The deck is the main plate of a small eight-motor drone. It lies on four arm roots and carries everything above them. Datum: craft centre, nose toward -y, mm.

- Arms, 11 wide at 43° to x, motors at (±73.5, ±62). Each meets the deck at an M2.5 screw from below (±24.1, ±16.0), an M2 screw (±32.9, ±24.1) and 1.5 mm slotted spring pins at (±28.5, ±20.1) and (±19.7, ±11.9). A lower plate, clamped by the same screws, backs the roots from below.
- M2 posts: (±14.9, -74), (±21.3, ±25.3).
- M2 board studs: (±10, -17), (±10, 3).
- Video transmitter, 15 W, needs air from below: M1.6 on a 25.5 square about (0, -43.8).
- Camera cradle on top, reaching y = -103.7 and x = ±18.5.
- Bumper below: 2.2 mm screws at (±4.5, -82.2).
- Load: 10 N lift at the end of each arm, from its two motors together.
- Stay outside the 42 mm propeller radius.
- 150 a year, dry use.

Every neighbour is a screw, pin or flat face, so the deck can be one flat plate: 2 mm phenolic laminate, drilled and routed, with no tool to pay for.

The outline follows the loads. Four ears reach out over the arms to about 48 mm from the motor axes, outside the propellers. At 10 N of lift an arm pries up on the ear's edge with about 10 × 77 / 29 = 27 N. That edge is 7.5 mm beyond the M2 screw, so the ear sees 200 N mm on about 10 mm³, or 20 MPa. The laminate bears about 100.

Forward of the ears the plate narrows to a waist about 35 mm wide, then runs on to y = -104.5 to support the cradle. A 14 x 16 mm window under the transmitter lets air in.

The arm screws come from below, so their holes are 4.2 mm, for M2.5 press nuts on top. The pin holes are 1.5 mm, a press fit that fixes each arm's angle.

The model, in FreeCAD:

```python
"""Deck."""

import math
import FreeCAD as App
import Part
from FreeCAD import Vector

M16_CLEAR, M2_CLEAR, M25_CLEAR = 1.8, 2.2, 2.7
PRESS_NUT_HOLE = 4.2  # M2.5 press nut
PLATE = 2
MOTOR_X, MOTOR_Y, ARM_ANGLE = 73.5, 62, 43
ARM_COS, ARM_SIN = math.cos(math.radians(ARM_ANGLE)), math.sin(math.radians(ARM_ANGLE))
CAGE_BOLT = -55.5
ROOT_BOLT = -67.5
ROOT_PINS = (-61.5, -73.5)
PIN_D = 1.5


def along_arm(u, v=0):
    """Where a point of the rear left arm lies in plan: u runs outward from the motor's axis, v across the arm, toward +x and -y."""
    return MOTOR_X + u * ARM_COS + v * ARM_SIN, MOTOR_Y + u * ARM_SIN - v * ARM_COS


CAGE_X, CAGE_Y = along_arm(CAGE_BOLT)
ROOT_X, ROOT_Y = along_arm(ROOT_BOLT)
NOSE_POST = (14.9, -74)
MID_POST = (21.3, 25.3)
EAR = [(39.3, 30.5, 5), (40.8, 22, 5), (33.5, 15.3, 20)]
DECK = [(7.5, -104.5, 5), (10.3, -102.6, 4), (17.9, -102.4, 3), (18.3, -82, 20), (20.2, -76.5, 8), (19.2, -71, 15), (19, -58, 40), (17.4, -39.5, 9),
        (23, -32, 9), *[(x, -y, r) for x, y, r in EAR], (26.3, -9, 12), (26.3, 9, 12), *EAR[::-1], (30, 32.3, 15), (14, 32.3, 6), (9, 16.3, 5)]
DECK_WINDOW = (-44, 14, 16)  # y, width, length
BLOCK_Y = -83.7
BLOCK_SCREW_X = 4.5
VIDEO_Y = -43.8
VIDEO_PITCH = 25.5
STACK_Y = -7
STACK_PITCH = 20


def both_sides(half):
    """A whole outline from its left half."""
    return [*half, *[(-x, y, r) for x, y, r in half[::-1]]]


def outline(corners):
    """A face bounded by straights and arcs, from corners (x, y, radius)."""
    turn = sum(a[0] * b[1] - b[0] * a[1] for a, b in zip(corners, corners[1:] + corners[:1]))
    corners = corners if turn > 0 else corners[::-1]
    arcs = []
    for before, (x, y, r), after in zip(corners[-1:] + corners, corners, corners[1:] + corners[:1]):
        corner = Vector(x, y, 0)
        back = (Vector(before[0], before[1], 0) - corner).normalize()
        on = (Vector(after[0], after[1], 0) - corner).normalize()
        half_angle = math.acos(back.dot(on)) / 2
        reach = r / math.tan(half_angle)
        middle = corner + (back + on).normalize() * (r / math.sin(half_angle) - r)
        arcs.append((corner + back * reach, middle, corner + on * reach))
    edges = []
    for arc, following in zip(arcs, arcs[1:] + arcs[:1]):
        edges.append(Part.Arc(*arc).toShape())
        edges.append(Part.LineSegment(arc[2], following[0]).toShape())
    return Part.Face(Part.Wire(edges))


def pair(x, y):
    return [(x, y), (-x, y)]


def four(x, y, about=0):
    return [*pair(x, about - y), *pair(x, about + y)]


def drills(places, diameter):
    """Cylinders that cut holes through the plate."""
    return [Part.makeCylinder(diameter / 2, PLATE + 2, Vector(x, y, -1)) for x, y in places]


STACK_HOLES = four(STACK_PITCH / 2, STACK_PITCH / 2, STACK_Y)
VIDEO_HOLES = four(VIDEO_PITCH / 2, VIDEO_PITCH / 2, VIDEO_Y)
PIN_HOLES = [at for u in ROOT_PINS for at in four(*along_arm(u))]
BAY_POSTS = [*pair(*NOSE_POST), *four(*MID_POST)]

blank = outline(both_sides(DECK)).extrude(Vector(0, 0, PLATE))

window_y, window_width, window_length = DECK_WINDOW
window = outline(both_sides([(window_width / 2, window_y - window_length / 2, 3),
                             (window_width / 2, window_y + window_length / 2, 3)]))
window.translate(Vector(0, 0, -1))

deck = blank.cut([
    window.extrude(Vector(0, 0, PLATE + 2)),
    *drills(PIN_HOLES, PIN_D),
    *drills([*BAY_POSTS, *four(CAGE_X, CAGE_Y), *STACK_HOLES], M2_CLEAR),
    *drills(pair(BLOCK_SCREW_X, BLOCK_Y + 1.5), M25_CLEAR),
    *drills(VIDEO_HOLES, M16_CLEAR),
    *drills(four(ROOT_X, ROOT_Y), PRESS_NUT_HOLE),
])

result = deck
Part.show(result)
```
